This robot arm link is turned by one joint and carries the next, whose axis crosses the first at 90°. It also houses that joint's drive and wiring.

Origin: on the roll axis z, in the first joint's mid-plane.
- First joint: a ring with a 112 mm bore takes the link's end from z = −3 to 6 mm. Ten radial M3 screws at z = 1: 0, ±22.5, ±45, 180, ±157.5 and ±135° from +x.
- Second joint: axis along y at z = 200. Its drive enters from −y; flange 111.6 mm, seated at y = 25, body 92 mm, then a motor can of up to 90 mm that ends at y = 77. Six M4 screws, evenly spaced from +x, and two 4 mm dowels, on ±z, on a 104 mm circle.
- A plastic cap opposite, for access to the drive's tail: its plane crosses the second axis at y = 92, tilted 30° toward +z, with three M3 screws at (±30, 66.5, 244.2) and (0, 110.5, 168).
- Loads: 176 Nm twist, 170 Nm bending.
- Outside width about 120 mm; light.

Ten a year.

The link is a hollow elbow that cutters couldn't clear from inside, and ten a year don't pay for a die. Sand casting in A356 with a core suits it. Its two halves mirror each other about the plane of both axes, where the mould parts.

The outside blends from one 120 mm round end to the other through smooth ovals. The wall is 3.5 mm. 170 Nm causes only about 5 MPa in such a shell, so pouring sets the wall, not strength.

Only the three openings are machined. At the first joint a spigot of 111.8 mm, 9.5 mm long, slides into the ring and is tapped for its screws. At the second, a shelf 10 mm thick lies 18.5 mm inside the end, with a 92 mm bore that centres the drive. The dowels take its torque. The cap's seat is 6 mm thick for the M3 threads, with an oval opening of about 95 × 104 mm for hands and plugs. The drive's 90 mm can also passes through it, 0.9 mm clear of the screws' bosses.

CAD program (CadQuery, mm):

```python
"""Pitch link. Links 1 and 3: turned by a roll joint, and holding the next pitch drive."""

import math
import cadquery as cq

WIDE_SLIP = 0.08  # off the radius of a spigot that slides home, from 80 mm across
LEAD = 0.4  # lead-in chamfer
HALF_LIMB = 200
ARM_R = 60
ARM_WALL = 3.5
RING_WIDTH, RING_GAP = 12, 0.5
LINK_END = RING_WIDTH / 2 + RING_GAP
LINK_ROWS = [
    ((-ARM_R, LINK_END), (ARM_R, LINK_END), ARM_R),
    ((-60, 22), (61, 22), 60),
    ((-60, 40), (66, 42), 60),
    ((-58, 62), (75, 63), 60),
    ((-52, 85), (86, 85), 58),
    ((-39, 103), (97, 108), 56),
    ((-20, 113), (107, 132), 54),
    ((-1, 120), (115, 158), 53),
    ((11, 126), (120, 186), 55),
    ((18, 132), (118, 215), 58),
    ((20, 136), (104, 241), 60),
    ((18, 139), (78, 257), 60),
    ((15, 140), (50, 260), 60),
    ((11, 140), (27, 260), 60),
    ((LINK_END, HALF_LIMB - ARM_R), (LINK_END, HALF_LIMB + ARM_R), ARM_R),
]
CAP_TILT, CAP_OUT = 30, 92  # the cap's seat leans from the pitch axis, and crosses it this far out
CAP_FLANGE, CAP_MOUTH = 6, (47.5, 52, 10)  # the seat's thickness; half axes and centre of its opening
CAP_SCREWS = [(-30, 51), (30, 51), (0, -37)]
CAP_BOSS = 11
SPIGOT_R, SPIGOT_BORE, SPIGOT_LENGTH = 56, 50, 9.5
SEAT_DEPTH, SEAT_WIDTH, SEAT_BORE = 18.5, 10, 46  # the shelf in a link that a drive is bolted to
RING_SCREWS = (0, 22.5, 45, 135, 157.5, 180, 202.5, 225, 315, 337.5)
RING_SCREW_Z = 4
HEAD_BOLT_R, HEAD_BOLT = 52, 4
HEAD_BOLTS = 6
DOWEL_PLAY = 0.05


def sin(degrees):
    return math.sin(math.radians(degrees))


def cos(degrees):
    return math.cos(math.radians(degrees))


# the end faces of a link, z pointing into it
ROLL_END = cq.Plane(origin=(0, 0, LINK_END), xDir=(1, 0, 0), normal=(0, 0, 1))
PITCH_END = cq.Plane(origin=(0, LINK_END, HALF_LIMB), xDir=(1, 0, 0), normal=(0, 1, 0))
CAP_SEAT = cq.Plane(origin=(0, CAP_OUT, HALF_LIMB), xDir=(-1, 0, 0), normal=(0, cos(CAP_TILT), sin(CAP_TILT)))


def disc(r, z0, z1, plane):
    """A cylinder on a plane, from z0 to z1."""
    return cq.Workplane(plane).workplane(offset=z0).circle(r).extrude(z1 - z0)


def beyond_cap(offset=0):
    """All that lies outside the cap's seat."""
    return cq.Workplane(CAP_SEAT).workplane(offset=offset).rect(500, 500).extrude(200)


def link_body(wall=0):
    """The skin of a link, swept through its elliptic sections; with wall, the room inside it."""
    stations = list(range(len(LINK_ROWS)))
    inner, outer = (
        cq.Edge.makeSpline([cq.Vector(row[2], *row[k]) for row in LINK_ROWS], parameters=stations) for k in (0, 1)
    )

    def point(s, angle):
        a, b = (edge.positionAt(s, mode="parameter") for edge in (inner, outer))
        p = a + (b - a) * ((1 - cos(angle)) / 2)
        return cq.Vector(p.x * sin(angle), p.y, p.z)

    def under_skin(s, angle):
        along = point(s + 0.01, angle) - point(s - 0.01, angle)
        around = point(s, angle + 1) - point(s, angle - 1)
        p = point(s, angle) + along.cross(around).normalized() * wall
        return cq.Vector(p.x, LINK_END if s == stations[-1] else p.y, LINK_END if s == 0 else p.z)

    half = cq.Face.makeSplineApprox(
        [[under_skin(s / 3, angle) for angle in range(0, 181, 10)] for s in range(3 * stations[-1] + 1)],
        tol=0.02,
        minDeg=3,
    )
    halves = [half, half.mirror("YZ")]
    ends = []
    for end in (ROLL_END, PITCH_END):
        rim = [
            e
            for h in halves
            for e in h.Edges()
            if abs(end.toLocalCoords(e.positionAt(0.5)).z) < 1e-3 and abs(e.positionAt(0.5).x) > 1
        ]
        ends.append(cq.Face.makeFromWires(cq.Wire.assembleEdges(rim)))
    return cq.Workplane(obj=cq.Solid.makeSolid(cq.Shell.makeShell(halves + ends)))


def cap_mouth(depth):
    """The cap's opening, which leaves the bosses of its screws standing."""
    bosses = cq.Workplane(CAP_SEAT).pushPoints(CAP_SCREWS).circle(CAP_BOSS / 2).extrude(-depth)
    return cq.Workplane(CAP_SEAT).center(0, CAP_MOUTH[2]).ellipse(*CAP_MOUTH[:2]).extrude(-depth).cut(bosses)


def link_room(seat_end, spigot_end):
    """The cast hollow of a link, between its shelf, its spigot and the cap's seat."""
    room = (
        link_body(ARM_WALL)
        .cut(beyond_cap(-CAP_FLANGE))
        .cut(disc(ARM_R - 1, -1, SEAT_DEPTH + SEAT_WIDTH, seat_end))
        .cut(disc(ARM_R - 1, -1, ARM_WALL, spigot_end))
    )
    return cq.Workplane(obj=max(room.solids().vals(), key=lambda s: s.Volume()))


link = (
    link_body()
    .cut(beyond_cap())
    .cut(link_room(PITCH_END, ROLL_END))
    .cut(cap_mouth(CAP_FLANGE + 1))
    .cut(disc(SPIGOT_R, 0, SEAT_DEPTH, PITCH_END))
    .cut(disc(SEAT_BORE, 0, SEAT_DEPTH + SEAT_WIDTH + 1, PITCH_END))
)

shelf = cq.Workplane(PITCH_END).workplane(offset=SEAT_DEPTH)
link = link.cut(shelf.polarArray(HEAD_BOLT_R, 0, 360, HEAD_BOLTS).circle(HEAD_BOLT / 2).extrude(SEAT_WIDTH + 1))

# Two dowels clock a drive in its link, and take its torque.
dowels = [(0, HEAD_BOLT_R), (0, -HEAD_BOLT_R)]
link = link.cut(shelf.pushPoints(dowels).circle((HEAD_BOLT + DOWEL_PLAY) / 2).extrude(SEAT_WIDTH + 1))

link = link.cut(cq.Workplane(CAP_SEAT).pushPoints(CAP_SCREWS).circle(3 / 2).extrude(-CAP_FLANGE - 1))

# The spigot that a silver ring is screwed to.
r = SPIGOT_R - WIDE_SLIP
spigot = (
    cq.Workplane("XZ", origin=(0, 0, LINK_END))
    .polyline([
        (SPIGOT_BORE, 0),
        (SPIGOT_BORE, -SPIGOT_LENGTH),
        (r - LEAD, -SPIGOT_LENGTH),
        (r, -SPIGOT_LENGTH + LEAD),
        (r, 0),
    ])
    .close()
    .revolve(360, (0, 0, 0), (0, 1, 0))
)
link = link.union(spigot).cut(disc(SPIGOT_BORE, -1, ARM_WALL + 1, ROLL_END))

ring_screw = (
    cq.Workplane("YZ", origin=(SPIGOT_BORE - 1, 0, LINK_END - SPIGOT_LENGTH + RING_SCREW_Z))
    .circle(3 / 2)
    .extrude(SPIGOT_R - SPIGOT_BORE + 1)
)
for angle in RING_SCREWS:
    link = link.cut(ring_screw.rotate((0, 0, 0), (0, 0, 1), angle))

result = link
```
